Design the outer skin round the column and head of a benchtop pipetting machine, 300 a year. From the middle of the nozzle field and the base's top, in mm, y to the rear: the column fills y = 75 to 187. The head is 176 wide, from y = -50 to 72.5, its underside at 231 when raised, and its motor reaches 486. It drops 92 in use, and labware up to 150 high slides past beneath it from side to side. Side ribs, 193 over their outer faces, have M3 threads in these at y = 104.5 and 157.5, height 13. A roof and a rear cover, both for a 193 opening, close the top at 490 and the back. On the front sit a tablet holder (M3 at x = ±60, height 425), a lamp board (M3 at x = ±42, height 291.3) that shines through at 284.3, and a 14 mm cable grommet at 330. Motor heat must escape, and the surface is wiped with ethanol.

One sheet bent to a U makes front and both sides without a seam on the faces people see and wipe. Aluminium 5052 takes the bends and keeps the skin light; it is 1.5 mm thick and powder coated.

The U is 196 mm wide, 255 mm deep and 490 mm high, with 14 mm corner radii. Inside, the head has 8.5 mm at each side. Below height 266 at the front, falling to 240 at the column, the sheet is cut away. Labware then passes under the hood and the head can come down. A 22 mm radius rounds the cut's inner corner, where a sharp one would start a tear.

The laser cuts every hole in the flat sheet, clear of the bends. Each side has 35 vents of 3 mm high up, where warm air collects. A 62 x 5 mm slot lets the lamp through. Two M3 screws at the foot of each side hold it, so it lifts off upward once the rear cover is away.

The model, in build123d:

```python
"""Housing."""

from math import cos, radians, sin
from build123d import *

def grid(us, vs):
    return [(u, v) for u in us for v in vs]


def pair(a, middle=0):
    return middle - a, middle + a


def ring(radius, count, start=0):
    return [(radius * cos(a), radius * sin(a)) for a in (radians(start + 360 * k / count) for k in range(count))]


def shifted(points, du, dv):
    return [(u + du, v + dv) for u, v in points]


CLEAR = {3: 3.4, 4: 4.5, 5: 5.5, 6: 6.6}
SHEET = 1.5
FOOT_H = 18
BASE_T = 12
BASE_TOP = FOOT_H + BASE_T
BODY_W = 196
FRONT_Y, COLUMN_Y, REAR_Y, ROOF_Z, HOUSING_R = -68, 75, 187, 520, 14
BROW_Z, THROAT_Z, THROAT_R = 296, 270, 22
FRAME_Y = (COLUMN_Y + REAR_Y) / 2
VENT_D, VENT_Y, VENT_Z = 3, 128, 440
VENT = [(0, 0), *ring(11, 6), *ring(22, 12), *ring(33, 16)]
SIDE_SCREWS = grid(pair(26.5, FRAME_Y), [43])
GROMMET_D = 14
CRADLE_Z = 303
LIGHT_Z, LIGHT_SLOT = CRADLE_Z + 11.3, (62, 3)
CRADLE_SCREWS, LIGHT_POSTS = grid(pair(60), [455]), grid(pair(42), [LIGHT_Z + 7])
DOCK_Z = 360
DOWN = (Align.CENTER, Align.CENTER, Align.MAX)


def on(way, level, points):
    """Places on a face that looks along way, at that level; points hold the two other coordinates."""
    k = "XYZ".index(way[1])
    normal = [float(way[0] + "1") * (n == k) for n in range(3)]
    return [Plane((*p[:k], level, *p[k:]), z_dir=normal).location for p in points]


def on_sides(x, points):
    return on("-X", -x, points) + on("+X", x, points)


def drill(places, d, depth):
    with Locations(*places):
        Cylinder(d / 2, depth, align=DOWN, mode=Mode.SUBTRACT)


def wrap(width, front, back, radius):
    """The section of a sheet bent to a U that is open toward back."""
    with BuildSketch() as section:
        for inset, mode in ((0, Mode.ADD), (SHEET, Mode.SUBTRACT)):
            with BuildSketch(mode=mode) as outline:
                with Locations((0, (front + inset + back) / 2)):
                    Rectangle(width - 2 * inset, abs(back - front - inset))
                fillet(outline.vertices().group_by(Axis.Y)[0], radius - inset)
    return section.sketch


brow, throat, corner = BROW_Z - BASE_TOP, THROAT_Z - BASE_TOP, FRONT_Y + HOUSING_R
with BuildPart() as housing:
    with BuildSketch():
        add(wrap(BODY_W, FRONT_Y, REAR_Y, HOUSING_R))
    extrude(amount=ROOF_Z - BASE_TOP)
    with BuildSketch(Plane.YZ) as bay:
        Polygon((FRONT_Y, 0), (COLUMN_Y, 0), (COLUMN_Y, throat), (corner, brow), (FRONT_Y, brow), align=None)
        fillet(bay.vertices().sort_by_distance((COLUMN_Y, throat, 0))[0], THROAT_R)
    extrude(amount=BODY_W, both=True, mode=Mode.SUBTRACT)
    drill(on_sides(BODY_W / 2, shifted(VENT, VENT_Y, VENT_Z - BASE_TOP)), VENT_D, SHEET)
    drill(on_sides(BODY_W / 2, shifted(SIDE_SCREWS, 0, -BASE_TOP)), CLEAR[3], SHEET)
    drill(on("-Y", FRONT_Y, shifted(CRADLE_SCREWS + LIGHT_POSTS, 0, -BASE_TOP)), CLEAR[3], SHEET)
    drill(on("-Y", FRONT_Y, [(0, DOCK_Z - BASE_TOP)]), GROMMET_D, SHEET)
    with BuildSketch(Plane.XZ.offset(-FRONT_Y)):
        with Locations((0, LIGHT_Z - BASE_TOP)):
            SlotOverall(LIGHT_SLOT[0], LIGHT_SLOT[1] + 2)
    extrude(amount=-SHEET, mode=Mode.SUBTRACT)

result = housing.part
```
